Floor of a twin-arm robot's turret. Datum: column axis, underside.

1. Column below: 132 mm; six M4 on 124 mm at 45, 90, 135, 225, 270, 315°.
2. Housing above: x ±138, y -78 to 70, end radii 68. M4 from below at (±52, 64), (±25, -72), (±123.7, 33), (±123.7, -41); 4 mm dowels at (±26, 64).
3. Standing shafts at (±70, -10): 44 mm feet, four M3 on 35 mm at 45°, 4 mm dowels at x ±87.5; 10 N m each.
4. Gearmotors hang at (7, 28) and (-1.3, -28): 30 mm pilots, M4 on 46 mm. Each moves ±1.5 mm to tension its belt, by screws reached from above past arm hubs of 68 mm radius round the shafts.
5. Switches at (±46.8, 10.5): M3 ±10 mm along 48.5° and 131.5°. Cable bracket: M3 at (-41, 26.5), (-32, 26.5). Earth: M4 at (44, 14).
6. Tubes and leads pass down near (±38, -10).
7. 200 yearly.

Everything in the turret is located from this floor, so it is one 6061 plate. It is milled on the drive side first, then on the column's side. It is 8 mm thick, with 1 mm recesses that centre the column and the two shaft feet.

The main choice is how the belts are tensioned. Each gearmotor swings on one screw and is clamped by the opposite one. I put both pivots at x = 0, midway between the arm hubs, where a 3 mm key just passes. The clamp screws lie outside the hubs' circles. The motor's centre is halfway along the swing, so its pilot slot has 3 mm of travel and the clamp slot 6 mm.

The column's screws are counterbored 4.2 mm from above, and the housing's are countersunk from below. The shaft, switch and bracket threads go right through. Two 14 mm holes let tubes and leads down into the column.

The part in build123d (millimetres):

```python
"""Turret floor."""

import math
from collections import namedtuple
from build123d import *

Z = Vector(0, 0, 1)
HANGING = (Align.CENTER, Align.CENTER, Align.MAX)
CUT = Mode.SUBTRACT


def polar(r, angle, centre=(0, 0)):
    return (centre[0] + r * math.cos(math.radians(angle)), centre[1] + r * math.sin(math.radians(angle)))


def ring_of(count, d, first=0, centre=(0, 0)):
    return [polar(d / 2, first + 360 * k / count, centre) for k in range(count)]


def both_ends(points):
    """A pattern and its copy half a turn round."""
    return [*points, *((-x, -y) for x, y in points)]


def centres(teeth, length):
    """The distance between two pulleys in an open belt."""
    free, step = length - BELT_PITCH * sum(teeth) / 2, BELT_PITCH * (teeth[1] - teeth[0]) / math.tau
    return round((free + math.sqrt(free**2 - 8 * step**2)) / 4, 1)


Thread = namedtuple("Thread", "pitch drill clear head key counterbore")
METRIC = {2.5: Thread(0.45, 2.05, 2.9, 4.5, 2, 5), 3: Thread(0.5, 2.5, 3.4, 5.5, 2.5, 6), 4: Thread(0.7, 3.3, 4.5, 7, 3, 8),
          5: Thread(0.8, 4.2, 5.5, 8.5, 4, 10), 6: Thread(1, 5, 6.6, 10, 5, 11), 8: Thread(1.25, 6.8, 9, 13, 6, 15)}
SUNK_HEAD = 2.24  # ISO 10642 head, in thread diameters
TIGHT = -0.02
DOWEL_GRIP = {3: 5, 4: 5, 5: 8, 6: 9}  # pressed length by diameter
BELT_PITCH = 5
ARM_TEETH = (20, 50)
BELTS = {"Lift belt": 240, "Turn belt": 350, "Right shoulder belt": 330, "Left shoulder belt": 325, "Link belt": 600, "Forearm belt": 515}
SHOULDER_X = 70
SHOULDER_Y = -10
ARM_POSE = -41.5
COLUMN_D = 132
TENSION_SLOT = 3
Servo = namedtuple("Servo", "width length flange pilot pilot_h shaft shaft_l holes screw keyed")
ARM_SERVO = Servo(40, 56, 5, 30, 2.5, 8, 25, ring_of(2, 46, 45), 4, False)
SENSOR_HOLES = both_ends([(10, 0)])
TURRET_L = 276
TURRET_W = 148
TURRET_Y = -4
FLOOR_T = 8
SHOULDER_R = 68
SHOULDERS = [(side * SHOULDER_X, SHOULDER_Y) for side in (1, -1)]
SEAT_DEPTH = 1
COLUMN_BOLTS = [polar(62, a) for a in (45, 90, 135, 225, 270, 315)]
FLOOR_SINK = 4.2
TURRET_SCREWS = [(side * x, y) for x, y in ((52, 64), (25, -72), polar(62, 30, (SHOULDER_X, 2)), polar(62, -30, SHOULDERS[0])) for side in (1, -1)]
TURRET_DOWELS = [(26, 64), (-26, 64)]
ARM_CENTRES = {1: centres(ARM_TEETH, BELTS["Right shoulder belt"]), -1: centres(ARM_TEETH, BELTS["Left shoulder belt"])}
ARM_MOTOR_Y = 28
ARM_MOTORS = [(side * (SHOULDER_X - math.sqrt(ARM_CENTRES[side] ** 2 - (side * ARM_MOTOR_Y - SHOULDER_Y) ** 2)), side * ARM_MOTOR_Y) for side in (1, -1)]
GEARHEAD_CIRCLE = 46
PIVOT_ANGLES = [-side * math.degrees(math.acos(-x / (GEARHEAD_CIRCLE / 2))) for side, (x, _) in zip((1, -1), ARM_MOTORS)]
PIVOT_SCREWS, TENSION_SCREWS = ([polar(end * GEARHEAD_CIRCLE / 2, angle, centre) for angle, centre in zip(PIVOT_ANGLES, ARM_MOTORS)] for end in (1, -1))
FLOOR_PORT_X, FLOOR_PORT_D = 38, 14
ANCHOR_SCREWS = [(-41, 26.5), (-32, 26.5)]
HOME_AT = (-31, 0)  # a steel pin under each shoulder pulley, which a proximity switch sees
Post = namedtuple("Post", "d bore foot foot_t foot_holes screw holes dowel")
FIXED_POST = Post(26, 12, 44, 7.5, ring_of(4, 35, 45), 3, ring_of(4, 19, 45), (9.5, 0))
FOOT_DOWEL = 17.5
TURRET_EARTH = (44, 14)


def facing(normal, points):
    return [Plane(origin=p, z_dir=normal).location for p in points]


def above(z, points):
    return facing(Z, [(x, y, z) for x, y in points])


def below(z, points):
    return facing(-Z, [(x, y, z) for x, y in points])


def moved(points, centre):
    return [(x + centre[0], y + centre[1]) for x, y in points]


def drilled(places, d, depth):
    with Locations(*places):
        Cylinder(d / 2, depth, align=HANGING, mode=CUT)


def cleared(places, m, depth):
    drilled(places, METRIC[m].clear, depth)


def tapped(places, m, depth, through=False):
    drilled(places, m, depth)
    if not through:
        drilled(places, METRIC[m].drill, depth + 2 * METRIC[m].pitch)


def head_room(m):
    return m + 0.5


def counterbored(places, m, depth, sink=None):
    cleared(places, m, depth)
    drilled(places, METRIC[m].counterbore, sink or head_room(m))


def dowel_seats(places, d):
    drilled(places, d + TIGHT, DOWEL_GRIP[d])


def countersunk(places, m, depth):
    cleared(places, m, depth)
    with Locations(*places):
        Cone(m / 2, SUNK_HEAD * m / 2, (SUNK_HEAD - 1) * m / 2, align=HANGING, mode=CUT)


def layer(sketch, z0, z1, mode=Mode.ADD, plane=Plane.XY):
    """Extrudes a sketch between two heights over the plane."""
    extrude(plane.offset(z0) * sketch, amount=z1 - z0, dir=plane.z_dir, mode=mode)


def area(x, y, mode=Mode.ADD):
    with Locations((x[0], y[0])):
        Rectangle(x[1] - x[0], y[1] - y[0], align=Align.MIN, mode=mode)


def plate(x, y, r):
    with BuildSketch(mode=Mode.PRIVATE) as outline:
        area(x, y)
        fillet(outline.vertices(), r)
    return outline.sketch


def slots(points, travel, d, angle=0):
    with BuildSketch(mode=Mode.PRIVATE) as outline:
        with Locations(*points):
            SlotCenterToCenter(travel, d, rotation=angle)
    return outline.sketch


def sensor_holes(place):
    return [place * Pos(x, y) for x, y in SENSOR_HOLES]


def link_turn(side):
    return Rot(0, 0, 90 + side * (ARM_POSE - 90))


def arm_sensor(side):
    return Pos(side * SHOULDER_X, SHOULDER_Y, FLOOR_T) * link_turn(side) * Pos(*HOME_AT) * Rot(0, 0, 90 * side)


def turret_plan(inset=0):
    return plate((inset - TURRET_L / 2, TURRET_L / 2 - inset), (TURRET_Y - TURRET_W / 2 + inset, TURRET_Y + TURRET_W / 2 - inset), SHOULDER_R - inset)


with BuildPart() as floor:
    layer(turret_plan(), 0, FLOOR_T)
    drilled(below(0, [(0, 0)]), COLUMN_D, SEAT_DEPTH)
    counterbored(above(FLOOR_T, COLUMN_BOLTS), 4, FLOOR_T, FLOOR_SINK)
    countersunk(below(0, TURRET_SCREWS), 4, FLOOR_T)
    dowel_seats(above(FLOOR_T, TURRET_DOWELS), 4)
    drilled(above(FLOOR_T, SHOULDERS), FIXED_POST.foot, SEAT_DEPTH)
    tapped(above(FLOOR_T, [hole for centre in SHOULDERS for hole in moved(FIXED_POST.foot_holes, centre)]), 3, FLOOR_T, through=True)
    tapped([hole for side in (1, -1) for hole in sensor_holes(arm_sensor(side))], 3, FLOOR_T, through=True)
    drilled(above(FLOOR_T, [(side * (SHOULDER_X + FOOT_DOWEL), SHOULDER_Y) for side in (1, -1)]), 4 + TIGHT, FLOOR_T)
    tapped(above(FLOOR_T, ANCHOR_SCREWS), 3, FLOOR_T, through=True)
    tapped(above(FLOOR_T, [TURRET_EARTH]), 4, FLOOR_T, through=True)
    drilled(above(FLOOR_T, [(side * FLOOR_PORT_X, SHOULDER_Y) for side in (1, -1)]), FLOOR_PORT_D, FLOOR_T)
    cleared(above(FLOOR_T, PIVOT_SCREWS), 4, FLOOR_T)
    for centre, screw, angle in zip(ARM_MOTORS, TENSION_SCREWS, PIVOT_ANGLES):
        layer(slots([centre], TENSION_SLOT, ARM_SERVO.pilot + 0.6, angle + 90), 0, FLOOR_T, CUT)
        layer(slots([screw], 2 * TENSION_SLOT, METRIC[4].clear, angle + 90), 0, FLOOR_T, CUT)

result = floor.part
```
